This shaft takes a belt's drive into the flat reducer that bends a robot's wrist. It runs at up to 6,250 rpm with a peak of 0.48 N m, and the belt pulls sideways with up to 70 N.

Positions along the shaft, in mm from the inner face of the inner bearing:

- 0 to 5: 688 bearing, 8 × 16 × 5, already pressed into the wrist. It sets the shaft's position.
- 17 to 22: the reducer's wave generator, bore 10 with a flat 0.5 deep, already in place.
- 22.5 to 27.5: a second 688, which goes in with the shaft.
- 28 to 32: lip seal 8 × 14 × 4, with grease on its inner side.
- 32.5 to 39: pulley, bore 8, with an M3 set screw at mid-width.

The shaft is pushed in from the pulley's side, through the wave generator and into the inner bearing. Nothing may stand out past the pulley.

Strength hardly matters here. The belt bends the shaft by 70 × 10.75 = 750 N mm, which is 15 MPa at 8 mm diameter. The seal decides the material: its lip needs a hard, smooth track. I turn the shaft from 42CrMo4, then harden and grind it under the seal.

Assembly decides the diameters. Only the outer bearing's seat is tight, at 8.006 mm. The inner bearing's seat and the pulley's are 7.976 mm, so both slide on. Between the bearings the shaft is 9.976 mm and slides through the wave generator. Its ends are shoulders: one lands on the inner bearing, the other backs the outer one. Retaining compound bonds the inner bearing and the wave generator to the shaft, so that neither creeps along it.

A flat 0.5 mm deep runs from the inner shoulder to 22 mm, so the wave generator can pass along it to its place. A second one, from 33 mm to the end at 39, takes the pulley's set screw and stays clear of the seal's track.

The model, in FreeCAD:

```python
"""J5 shaft. The wave generator sits on its long flat, between the bearings. z runs toward the pulley, and the brief's 0 lies at z = 15.5."""

import FreeCAD as App
import Part
from FreeCAD import Vector

LEAD_IN = 0.5
JOURNAL_FIT = 0.003
SLIDE_FIT = 0.012  # a side: of each bearing one ring is pressed, and the other slides to its place and is bonded there


def turned(profile):
    """Revolves (radius, height) corners about the z axis."""
    points = [Vector(radius, 0, height) for radius, height in profile]
    face = Part.Face(Part.makePolygon(points + points[:1]))
    return face.revolve(Vector(0, 0, 0), Vector(0, 0, 1), 360)


MOTOR_50_SHOULDER = 6
FLAT = 0.5  # depth of both flats, from the nominal diameters of 8 and 10
PULLEY_W = 6.5
PULLEY_HUB = 3
MOTOR_SEAT = 39
PULLEY_SEAT = MOTOR_SEAT + MOTOR_50_SHOULDER + PULLEY_HUB
J5_BEARINGS_AT = (15.5, 38)
J5_CAM_HUB = (32.5, 37.5)
SMALL_BEARING = (8, 16, 5)
SHAFT_D, SHAFT_SHOULDER, SHAFT_END = 8, 10, PULLEY_SEAT + PULLEY_W
JOURNAL_R, SLIDE_R = SHAFT_D / 2 + JOURNAL_FIT, SHAFT_D / 2 - SLIDE_FIT
J5_COLLAR = J5_BEARINGS_AT[0] + SMALL_BEARING[2], J5_BEARINGS_AT[1]
J5_JOURNAL_END, J5_BODY_R = J5_BEARINGS_AT[1] + SMALL_BEARING[2], SHAFT_SHOULDER / 2 - SLIDE_FIT
J5_SHAFT_PROFILE = [(0, J5_BEARINGS_AT[0]), (SLIDE_R - LEAD_IN, J5_BEARINGS_AT[0]), (SLIDE_R, J5_BEARINGS_AT[0] + LEAD_IN),
                    (SLIDE_R, J5_COLLAR[0]), (J5_BODY_R, J5_COLLAR[0]), (J5_BODY_R, J5_COLLAR[1]),
                    (JOURNAL_R, J5_COLLAR[1]), (JOURNAL_R, J5_JOURNAL_END), (SLIDE_R, J5_JOURNAL_END + 1),
                    (SLIDE_R, SHAFT_END - LEAD_IN), (SLIDE_R - LEAD_IN, SHAFT_END), (0, SHAFT_END)]
J5_SHAFT_FLATS = (SHAFT_SHOULDER, J5_COLLAR[0], J5_CAM_HUB[1]), (SHAFT_D, PULLEY_SEAT + 0.5, SHAFT_END)


def flat(diameter, z0, z1):
    x0 = diameter / 2 - FLAT
    return Part.makeBox(diameter - x0, 2 * diameter, z1 - z0, Vector(x0, -diameter, z0))


part = turned(J5_SHAFT_PROFILE)
for diameter, z0, z1 in J5_SHAFT_FLATS:
    part = part.cut(flat(diameter, z0, z1))

result = part
Part.show(result)
```
